The front panel of a greenhouse robot's lower body is slotted for air, and a screen behind it must stop irrigation spray and hide the inside while air still passes. Heights are from the body's underside: the slots lie between 54 and 233 mm and spread out to the side walls, which stand 242 mm apart inside; the floor's top is at 2 mm and the ceiling at 240 mm, and wiring begins 22 mm behind the panel; two charging leads cross to it from the panel, no higher than 38 mm. Ahead of the panel a shelf roofs the slots below 151 mm; the bumper under it has its underside at 121 mm and its front 125 mm out. The panel offers two M5 screw points 85 mm either side of the middle, 195 mm up, with 15 mm spacers behind them, and a sensor lead comes through on the centre line at 172 mm in a grommet made for a 16 mm hole in 2 mm sheet; 50 a year.

Nothing loads this piece but its own weight, so it is a flat plate of 2 mm aluminium 5052, laser-cut and powder coated black to look dark through the slots.

It is 236 mm wide and runs from 42 to 236 mm high, which puts it behind the slots. Air turns down behind the panel and passes through the 40 mm left open above the floor. The sides keep only 3 mm and the top 4 mm, so little spray gets round there.

The foot hangs 12 mm below the lowest slots. With its lower edge level with them, at 54 mm, spray that slants down, or a look from above, would pass under the plate: under the bumper it comes in at up to 28° (67 mm down in 125 mm), drops 8 mm on its way across the 15 mm gap, and the slots below about 61 mm would let it in. So the lower edge is at 42 mm, which is 4 mm above the charging leads. That stops spray of up to 38° from the lowest slots, and the bumper and its shelf keep off all that is steeper than 28°. The 40 mm left open for air is still more than the 15 mm gap that feeds it.

On the 15 mm spacers its back lies 17 mm behind the panel, clear of the wiring. Two 6.4 mm holes take pressed-in M5 nuts, so the screws go in from the front with no hand behind. The 16 mm hole at 172 mm holds the lead's grommet.

The model, in CadQuery:

```python
"""Baffle. The dark plate behind the front vents: air goes round it, spray doesn't.

The origin is the middle of the body's underside, with the front toward -y; the front panel's back is at y = -275.
"""

import cadquery as cq

SIDES = (-1, 1)
CLINCH = {3: (4.2, 6.3, 1.5), 4: (5.4, 7.9, 2), 5: (6.4, 8.7, 2), 6: (8.7, 11, 4)}  # hole, body, height

PANEL_T = 2
TUB_Y = 275
BAFFLE_SCREWS = [(s * 85, 195) for s in SIDES]  # x, z
BAFFLE_W, BAFFLE_Z = 236, (42, 236)  # its foot hangs 12 below the lowest vents, against slanting spray
SPACER_L = 15
SCANNER_LEAD_Z, SMALL_GROMMET = 172, (12, 16)  # bore, hole


def across(y):
    """The upright plane at y, with x to the right and its normal toward the front."""
    return cq.Workplane("XZ", origin=(0, y, 0))


BAFFLE_Y = SPACER_L + PANEL_T - TUB_Y

plate = (
    across(BAFFLE_Y)
    .center(0, sum(BAFFLE_Z) / 2)
    .rect(BAFFLE_W, BAFFLE_Z[1] - BAFFLE_Z[0])
    .extrude(PANEL_T)
    .edges("|Y")
    .fillet(5)
)
lead_hole = across(BAFFLE_Y).moveTo(0, SCANNER_LEAD_Z).circle(SMALL_GROMMET[1] / 2).extrude(PANEL_T)
screw_holes = across(BAFFLE_Y).pushPoints(BAFFLE_SCREWS).circle(CLINCH[5][0] / 2).extrude(PANEL_T)

result = plate.cut(lead_hole).cut(screw_holes)
```
